- Closes the belt end of a lobe blower and carries two greased bearings.
- Measure from the casing end face, midway between the shafts; Z outward, Y up.
- Shaft sleeves of 45 mm at X = ±62.5. Bearings 72 mm outside, 17 mm wide, outer rings from Z = 35. Lip seals 45 x 62 x 7 on the chamber side must see no chamber pressure (0.98 bar).
- A cover with 10 mm of spigot room beyond the bearings is held by M6 screws at (±62.5, ±46) and (±108.5, 0).
- For overhaul, M10 screws at (±22, ±38) and (±88, ±38) draw the plate 18 mm; they start 13 mm deep.
- Grease enters by M8x1 nipples reached from above and leaves by M6 relief fittings below.
- M10 rim screws at (±165.7, ±46), (±104.8, 104.8), (±24, 113); two feet seat at Z = 11, up to Y = -98, with M10 screws through the flange at (±59, -112) and (±87, -112).
- Two 8 mm dowels stand 10 mm out of the casing at (128.9, -91.4) and (-128.9, 91.4) and locate the plate.
- One bearing carries up to 4.3 kN.
- 600 are needed each year.

An oval housing round both bearings gives one stiff block with metal for the pulling threads, so I cast it in grey iron with the flange. It draws from the sand along the shafts. All bores come from one set-up.

The housing ends at Z = 62: 35 to the bearing, 17 for its width and 10 for the spigot. Pulling threads are 34 mm deep, because the screws reach 13 + 18 = 31 mm. The outer ones pass the bearing bore with about 5 mm of iron between.

Two sloping lugs above carry the grease feeds. Grease enters behind each bearing, crosses it and leaves below in front of it, so fresh grease pushes out the old. Two lugs below carry 7 mm vents. Each has 38 mm² against 14 mm² round the shaft in the 45.2 mm throat, which keeps pressure off the seal.

The part in CadQuery (millimetres):

```python
"""Drive head plate. Each grease feed has a nipple that faces up and a second, plugged mouth on the lug's end."""

import cadquery as cq
from math import cos, radians, sin, tan

MODULE, TEETH = 2.5, 50  # of the two equal timing gears, which set the distance between the shafts
CENTRES = MODULE * TEETH
PITCH_R = CENTRES / 2
AXIS_HEIGHT = 200
DRAFT, FILLET, ROUND, EDGE = 1.5, 3, 2, 0.5
RIM_R = 125
FLANGE, RIM_SCREW_R, RIM_SCREW_ANGLES, TOP_SCREW_X = 12, 113, (-24, 24, 68), 24
SEAT_Z, ROOT_Z, SPOT_D, DOWEL_ANGLE = 11, 8, 24, 54
HOUSING_R, HOUSING_TOP, CONE_R, CONE_TOP, CONE_ANGLE = 59, 62, 94, 21, 13
LUG_X, LUG_WIDTH, LUG_TOP, LUG_FRONT_Y, LUG_BACK_Y, GREASE_Y = 55, 25, 33, 82, 95, 70
SIDE_LUG_X, SIDE_LUG_WIDTH, SIDE_LUG_TOP = 150, 30, 35
HOLLOW, HOLLOW_DEPTH = (32, 48), 44
THROAT_D, THROAT, VENT_ROOM_D, RELIEF_D = 45.2, 2.5, 56, 64  # the close throat passes less air than its vent
VENT_BAY_D = 50
VENT_BAY = 20
DRIVE_VENT_ANGLE = -90
DRIVE_VENT_Z = 21
DRIVE_VENT_TILT = 18
FEED_Z, FEED_TILT = 26.5, 8  # the grease feed is drilled from the lug's slope, and its nipple closes that mouth
GREASE_OUT_AT = (47, -58, 55.5)  # grease comes in behind each bearing and leaves in front of it
DRIVE_VENT = (7, 50)
GREASE_FEED = (7, 56, 8, 8)
GREASE_OUT = (5, 28, 6, 8)
BEARING_OD = 72
DRIVE_BEARING_Z = 35
SEAL_Z = 5.5
SEAL_SEAT = 7.3
SEAT_LEAD = 0.6
INNER_SEAL = (45, 62)
END_SCREW_R = 46
FOOT_X = 73
FOOT_HEIGHT = 102
FOOT_SCREW_Y = 112
FOOT_SCREW_PITCH = 28
PULLER_SCREW_X, PULLER_SCREW_Y = (-88, -22, 22, 88), (38, -38)
RIM_SCREW = (10, 25)
END_THREAD = (6, 11)
GREASE_THREAD = (6, 8)
PULLER_THREAD = (10, 34)  # deep enough for a pull of 18
PITCH, CLEARANCE = {6: 1, 8: 1.25, 10: 1.5}, {6: 6.6, 8: 9, 10: 11}
DOWEL_SLIP_D = 8.03


def round_ends(r, *angles):
    """Points at these angles on both round ends of an oval."""
    return [(side * (PITCH_R + r * cos(radians(a))), r * sin(radians(a))) for side in (1, -1) for a in angles]


SHAFTS = [(PITCH_R, 0), (-PITCH_R, 0)]
RIM_HOLES = round_ends(RIM_SCREW_R, *RIM_SCREW_ANGLES) + [(x * TOP_SCREW_X, RIM_SCREW_R) for x in (-1, 1)]
RIM_DOWELS = round_ends(RIM_SCREW_R, DOWEL_ANGLE, -DOWEL_ANGLE)[1:3]
FOOT_HOLES = [(x + way * FOOT_SCREW_PITCH / 2, -FOOT_SCREW_Y) for x in (-FOOT_X, FOOT_X) for way in (-1, 1)]
PULLER_HOLES = [(x, y) for y in PULLER_SCREW_Y for x in PULLER_SCREW_X]
END_HOLES = round_ends(END_SCREW_R, -90, 0, 90)


def level(z):
    return cq.Workplane("XY", origin=(0, 0, z))


def oval(r, z, height, taper):
    return level(z).slot2D(CENTRES + 2 * r, 2 * r).extrude(height, taper=taper)


def tap_drill(d, depth):
    """Diameter and depth of the drilled hole under a thread."""
    return round(d - PITCH[d], 1), depth + 2 * PITCH[d]


def turned(profile):
    """A solid of revolution about Z from points (radius, z)."""
    return cq.Workplane("XZ").polyline(profile).close().revolve(360, (0, 0, 0), (0, 1, 0))


def drilled(d, depth, thread=0, thread_depth=0):
    """A pointed hole down from the origin, open above it."""
    profile = [(0, -depth - 0.3 * d), (d / 2, -depth)]
    if thread:
        profile += [(d / 2, -thread_depth), (thread / 2, -thread_depth)]
    mouth_r = max(d, thread) / 2
    return turned(profile + [(mouth_r, d), (0, d)]).val()


def lug_mouths(way, z, tilt):
    """Places on the sloping sides of the upper (1) or lower (-1) lugs."""
    y = LUG_BACK_Y - (LUG_BACK_Y - LUG_FRONT_Y) * (z - ROOT_Z) / (LUG_TOP - ROOT_Z)
    return [cq.Location((x, way * y, z), (1, 0, 0), way * (tilt - 90)) for x in (LUG_X, -LUG_X)]


GREASE_FEEDS, DRIVE_VENTS = lug_mouths(1, FEED_Z, FEED_TILT), lug_mouths(-1, DRIVE_VENT_Z, DRIVE_VENT_TILT)
GREASE_PLUGS = [(LUG_X, GREASE_Y), (-LUG_X, GREASE_Y)]
GREASE_OUTS = [cq.Location((way * GREASE_OUT_AT[0], *GREASE_OUT_AT[1:]), (1, 0, 0), 90) for way in (1, -1)]


def shaft_bore(bearing_z, top):
    """Steps from the air chamber outward: throat, vent room, seal seat, lubricant room, bearing seat."""
    seal_r, seal_top = INNER_SEAL[1] / 2, SEAL_Z + SEAL_SEAT
    return turned([
        (0, 0),
        (THROAT_D / 2, 0),
        (THROAT_D / 2, THROAT),
        (VENT_ROOM_D / 2, THROAT),
        (VENT_ROOM_D / 2, SEAL_Z),
        (seal_r, SEAL_Z),
        (seal_r, seal_top - SEAT_LEAD / tan(radians(30))),
        (seal_r + SEAT_LEAD, seal_top),
        (RELIEF_D / 2, seal_top),
        (RELIEF_D / 2, bearing_z),
        (BEARING_OD / 2, bearing_z),
        (BEARING_OD / 2, top - EDGE),
        (BEARING_OD / 2 + EDGE, top),
        (0, top),
    ])


def head_plate(casting, bearing_z, top, vent_angle):
    """The casting with its shaft bores, vent bays, foot seat, spot faces and flange holes cut."""
    plate = casting
    bore = shaft_bore(bearing_z, top)
    for x, y in SHAFTS:
        plate = plate.cut(bore.translate((x, y, 0)))
    vent_bays = (
        level(THROAT)
        .pushPoints(round_ends(VENT_BAY / 2, vent_angle))
        .slot2D(VENT_BAY + VENT_BAY_D, VENT_BAY_D, vent_angle)
        .extrude(SEAL_Z - THROAT)
    )
    foot_seat = (
        level(SEAT_Z)
        .center(0, -AXIS_HEIGHT)
        .rect(CENTRES + 2 * RIM_R, 2 * (FOOT_HEIGHT + EDGE))
        .extrude(FLANGE)
    )
    return (
        plate.cut(vent_bays)
        .cut(foot_seat)
        .cut(level(SEAT_Z).pushPoints(RIM_HOLES).circle(SPOT_D / 2).extrude(FLANGE))
        .cut(level(0).pushPoints(RIM_HOLES + FOOT_HOLES).circle(CLEARANCE[RIM_SCREW[0]] / 2).extrude(FLANGE))
        .cut(level(0).pushPoints(RIM_DOWELS).circle(DOWEL_SLIP_D / 2).extrude(FLANGE))
    )


def flange():
    return oval(RIM_R, 0, FLANGE, DRAFT).faces(">Z").edges().fillet(ROUND)


def lug(width, y0, y1, top, y_top=None):
    """A drafted block from y0 to y1; with y_top its upper side slopes."""
    lean = (top - ROOT_Z) * tan(radians(DRAFT))
    start, end = y0 + lean, y_top or y1 - lean
    return (
        level(ROOT_Z)
        .moveTo(0, (y0 + y1) / 2)
        .rect(width, y1 - y0)
        .workplane(offset=top - ROOT_Z)
        .moveTo(0, (start + end) / 2)
        .rect(width - 2 * lean, end - start)
        .loft(ruled=True)
        .edges("not <Z")
        .fillet(ROUND)
    )


def drive_plate_casting():
    """Flange, shallow cone and oval bearing housing, with two grease lugs above, two vent lugs below and a lug at each side."""
    housing = oval(HOUSING_R, ROOT_Z, HOUSING_TOP - ROOT_Z, DRAFT)

    # the sloping lugs, filleted where they meet the housing's wall
    sloping = lug(LUG_WIDTH, 1, LUG_BACK_Y, LUG_TOP, LUG_FRONT_Y)
    for x in (LUG_X, -LUG_X):
        for angle in (0, 180):
            housing = housing.union(sloping.rotate((0, 0, 0), (0, 0, 1), angle).translate((x, 0, 0)))
    housing = (
        housing.edges()
        .filter(lambda e: ROOT_Z + 1 < e.Center().z < LUG_TOP + 1 and abs(e.Center().y) < HOUSING_R)
        .fillet(FILLET)
    )

    # the side lugs, filleted where they meet the housing's round ends
    side_lugs = lug(SIDE_LUG_WIDTH, -SIDE_LUG_X, SIDE_LUG_X, SIDE_LUG_TOP).rotate((0, 0, 0), (0, 0, 1), 90)
    housing = (
        housing.union(side_lugs)
        .edges()
        .filter(
            lambda e: ROOT_Z + 1 < e.Center().z < SIDE_LUG_TOP + 1
            and LUG_X + LUG_WIDTH < abs(e.Center().x) < PITCH_R + HOUSING_R
        )
        .fillet(FILLET)
    )

    # the outline of housing and lugs on the cone is all that lies between the cone's foot and top
    casting = (
        flange()
        .union(oval(CONE_R, FLANGE, CONE_TOP - FLANGE, 90 - CONE_ANGLE))
        .union(housing)
        .edges()
        .filter(lambda e: FLANGE + 0.2 < e.Center().z < CONE_TOP)
        .fillet(ROUND)
    )

    hollow = (
        level(HOUSING_TOP)
        .placeSketch(cq.Sketch().rect(*HOLLOW).vertices().fillet(3 * FILLET))
        .extrude(-HOLLOW_DEPTH, taper=2 * DRAFT)
        .faces("<Z")
        .edges()
        .fillet(FILLET)
    )
    return casting.cut(hollow)


plate = head_plate(drive_plate_casting(), DRIVE_BEARING_Z, HOUSING_TOP, DRIVE_VENT_ANGLE)
for places, z, (d, depth) in (
    (PULLER_HOLES, HOUSING_TOP, PULLER_THREAD),
    (END_HOLES, HOUSING_TOP, END_THREAD),
    (GREASE_PLUGS, LUG_TOP, GREASE_THREAD),
):
    core, deep = tap_drill(d, depth)
    plate = plate.copyWorkplane(level(z)).pushPoints(places).cboreHole(core, d, depth, deep)
for mouths, size in ((GREASE_FEEDS, GREASE_FEED), (GREASE_OUTS, GREASE_OUT), (DRIVE_VENTS, DRIVE_VENT)):
    for mouth in mouths:
        plate = plate.cut(cq.Workplane(obj=drilled(*size).moved(mouth)))

result = plate
```
